This is the chassis of a toy robot's boot, 200,000 a year. It carries the drive and holds up the boot. Datum: floor under the foot's middle, x across, y back, z up, mm.

- Boot opening: (±15.15, -48.65), (±22.75, -42.15), (±23.15, -11), (±22.65, 28.15), (±16.65, 37.15). The boot's two shells close along y and meet at y = -11. There the boot's floor tops out at z = 8 and ribs above it start at z = 10.25; both faces of this groove close in by 0.6 degrees toward toe and heel.
- Toe roller: 8 diameter, 4 wide, on a 2.5 pin at y = -53.5, z = 4, in a 10.4 wide notch.
- Gearbox: feet at z = 10.5 over (0, -8.5) and (0, 24), for 2.3 x 8 screws from above. Its belly spans x = 5.5 to 18.5 and hangs down to z = 1 at y = 8; below z = 2.7 it spans y = -3.8 to 13.8. The sleeve over the axle's end, 4.1 across, reaches x = 21.4 at y = 8, z = 12.
- Wheel: 24 diameter, 8 wide, centred at y = 8, z = 12.
- Motor: its tail faces x = -19.5 at y = -24.6, z = 13.7, and mustn't creep out.

The robot weighs 4.4 N. A blow may rock it back onto one heel.

Everything that rolls needs one common base, so I make the sole a shallow ABS tray with a 1.5 mm floor and walls of about 1.6 mm.

- At the seam a rim 2.1 mm thick stands out to 24.4 mm each side. It thins with the groove, to 1.5 mm at its front end and 1.3 mm at its rear end. It is trapped between the boot's floor and ribs as the shells close, and the ribs rest on it, so the weight needs no screws.
- Two 4.6 mm bosses take the gearbox feet.
- A rib stands 0.3 mm behind the motor and stops it backing out of its socket.
- The floor is open round the wheel and the gearbox's belly.
- A notch takes the rim's inner edge down to z = 9.6 from y = 6 to 10, out to x = 21.7. Left whole, that edge would overlap the sleeve over the axle's end by 0.05 mm in height; the notch leaves 0.3 mm beyond the sleeve's end and 0.35 mm below it.
- The fork's cheeks are 1.75 mm thick, with 0.25 mm beside the roller. Their hole is 0.04 mm under the pin's size, to grip its knurl. It lies across the mould's pull, so a side core makes it.
- A skid at y = 35 hangs 0.5 mm off the floor. It touches after the robot has rocked back about 1 degree and leaves the wheel free in normal driving.

CAD program (CadQuery, mm):

```python
"""Sole."""

import math
import cadquery as cq

WALL = 1.5
DRAFT = 1.0
FINE_DRAFT = 0.6
SCREW_L = 8
PILOT = 1.86
BOSS = 4.6
ROLLER_PIN_D = 2.5
PIN_GRIP = 0.04
MODULE = 0.5
MESH_PLAY = 0.05
MOTOR_L = 25
MOTOR_TAIL = 9.9
MOTOR_TEETH = 8
LEG_Y = -11
SOLE_Z, SOLE_TOP, RIM_Z, RIM_HALF, SKID_Z, SKID_Y = 1.2, 8.1, 10.2, 24.4, 0.5, 35
SOLE = [(15, -48.5), (22.6, -42), (23, LEG_Y), (22.5, 28), (16.5, 37)]  # half of its outline
ROLLER_Y, ROLLER_D, ROLLER_W, ROLLER_PIN = -53.5, 8, 4, 8
WHEEL_Y = 8
WHEEL_D = 24
WHEEL_W = 8
DRIVE_TEETH = [(MOTOR_TEETH, 32), (10, 35), (10, 36)]  # 50.4 : 1
DRIVE_RISE = (12, 0, -4)
CASE_X = 5.5
LID_X = 17
CASE_FEET = [(0, -8.5), (0, 24)]
FEET_Z = 10.5
GAP = 0.3


def polar(radius, angle, about=(0, 0)):
    return about[0] + radius * math.cos(math.radians(angle)), about[1] + radius * math.sin(math.radians(angle))


def both(points):
    """Half of an outline, completed by its mirror image."""
    return [*points, *((-x, y) for x, y in reversed(points))]


def rectangle(x0, x1, y0, y1):
    return [(x0, y0), (x1, y0), (x1, y1), (x0, y1)]


def inset(outline, by):
    sides = list(zip(outline, outline[1:] + outline[:1]))
    turn = math.copysign(1, sum(p[0] * q[1] - p[1] * q[0] for p, q in sides))
    normals = [(turn * (p[1] - q[1]) / math.dist(p, q), turn * (q[0] - p[0]) / math.dist(p, q)) for p, q in sides]
    return [
        tuple(v + by * (a + b) / (1 + m[0] * n[0] + m[1] * n[1]) for v, a, b in zip(p, m, n))
        for p, m, n in zip(outline, normals[-1:] + normals, normals)
    ]


def prism(plane, outline, start, end, draft=FINE_DRAFT):
    """An outline extruded from start to end along the plane's normal; it narrows by the draft, or widens if that is negative."""
    less = abs(end - start) * math.tan(math.radians(draft))
    return (
        cq.Workplane(plane)
        .workplane(offset=start)
        .polyline(outline)
        .close()
        .workplane(offset=end - start)
        .polyline(inset(outline, less))
        .close()
        .loft(ruled=True)
    )


def posts(points, start, end, d, draft=FINE_DRAFT):
    """Round upright posts, d across at start, which narrow by the draft."""
    length = abs(end - start)
    cone = cq.Solid.makeCone(
        d / 2,
        d / 2 - length * math.tan(math.radians(draft)),
        length,
        cq.Vector(0, 0, 0),
        cq.Vector(0, 0, math.copysign(1, end - start)),
    )
    return cq.Workplane("XY", origin=(0, 0, start)).pushPoints(points).eachpoint(lambda loc: cone.moved(loc), True)


def mesh_distance(pair):
    return MODULE * sum(pair) / 2 + MESH_PLAY


DRIVE_SHAFTS = [(WHEEL_Y, WHEEL_D / 2)]
for pair, rise in zip(DRIVE_TEETH[::-1], DRIVE_RISE):
    DRIVE_SHAFTS.append(polar(mesh_distance(pair), 180 - rise, DRIVE_SHAFTS[-1]))
FORK = (ROLLER_W / 2 + 0.25, ROLLER_PIN / 2)

outline, floor = both(SOLE), SOLE_Z + WALL
motor_y, motor_z = DRIVE_SHAFTS[3]
rib_top = motor_z - MOTOR_TAIL / 2 - 0.2

# The sole's rim, which wedges into a groove of each boot shell
rim = rectangle(-RIM_HALF, RIM_HALF, SOLE_TOP, RIM_Z)
sole = prism("XZ", rim, -LEG_Y, -LEG_Y + 30).union(prism("XZ", rim, -LEG_Y, -LEG_Y - 36))

sole = sole.union(prism("XY", outline, SOLE_TOP + 0.6, SOLE_Z, 2))
sole = sole.cut(prism("XY", inset(outline, WALL), RIM_Z + 1, floor, 2))

# The roller's fork
fork = (
    cq.Workplane("YZ")
    .polyline([
        *(polar(2.6, a, (ROLLER_Y, ROLLER_D / 2)) for a in range(90, 271, 30)),
        *((SOLE[0][1] + 2, ROLLER_D / 2 + s * 2.6) for s in (-1, 1)),
    ])
    .close()
    .extrude(9, both=True)
)
for s in (1, -1):
    cheek = rectangle(s * FORK[0], s * FORK[1], -70, SOLE[0][1] + 1)
    for way in (1, -1):
        sole = sole.union(fork.intersect(prism("XY", cheek, ROLLER_D / 2, ROLLER_D / 2 + way * 3, DRAFT)))

# Bosses for the gearbox, the rib that keeps the motor in its socket, and the heel skid
sole = sole.union(posts(CASE_FEET, FEET_Z, floor, BOSS, -FINE_DRAFT))
rib = rectangle(CASE_X - MOTOR_L - GAP, -SOLE[2][0] + 1, motor_y - 0.8, motor_y + 0.8)
sole = sole.union(prism("XY", rib, floor, rib_top))
skid_less = 2 * (SOLE_Z - SKID_Z) * math.tan(math.radians(25))
skid = (
    cq.Workplane("XY", origin=(0, SKID_Y, SOLE_Z))
    .slot2D(19, 3)
    .workplane(offset=SKID_Z - SOLE_Z)
    .slot2D(19 - skid_less, 3 - skid_less)
    .loft(ruled=True)
)
sole = sole.union(skid)
sole = sole.cut(posts(CASE_FEET, FEET_Z + 1, FEET_Z - (SCREW_L - 0.3), PILOT))
socket = rectangle(CASE_X - MOTOR_L - 2.4, -20, motor_y - 5, motor_y + 5)
sole = sole.cut(prism("XY", socket, rib_top, RIM_Z + 1, 0))

# Opening for the wheel and the belly of the gearbox
opening = [
    (-WHEEL_W / 2 - 1, WHEEL_Y - 9),
    (CASE_X - 1, WHEEL_Y - 9),
    (CASE_X - 1, -10),
    (LID_X + WALL + 0.6, -10),
    (LID_X + WALL + 0.6, WHEEL_Y + 9),
    (-WHEEL_W / 2 - 1, WHEEL_Y + 9),
]
sole = sole.cut(cq.Workplane("XY").polyline(opening).close().extrude(floor))

# Notch in the rim for the sleeve over the axle's end, which reaches x = 21.4
sole = sole.cut(prism("XY", rectangle(20, 21.4 + GAP, WHEEL_Y - 2, WHEEL_Y + 2), 9.6, RIM_Z + 1, -FINE_DRAFT))

# A side core pierces the roller's fork
pin = (
    cq.Workplane("YZ", origin=(0, ROLLER_Y, ROLLER_D / 2))
    .circle((ROLLER_PIN_D - PIN_GRIP) / 2)
    .extrude(9, both=True)
)
result = sole.cut(pin)
```
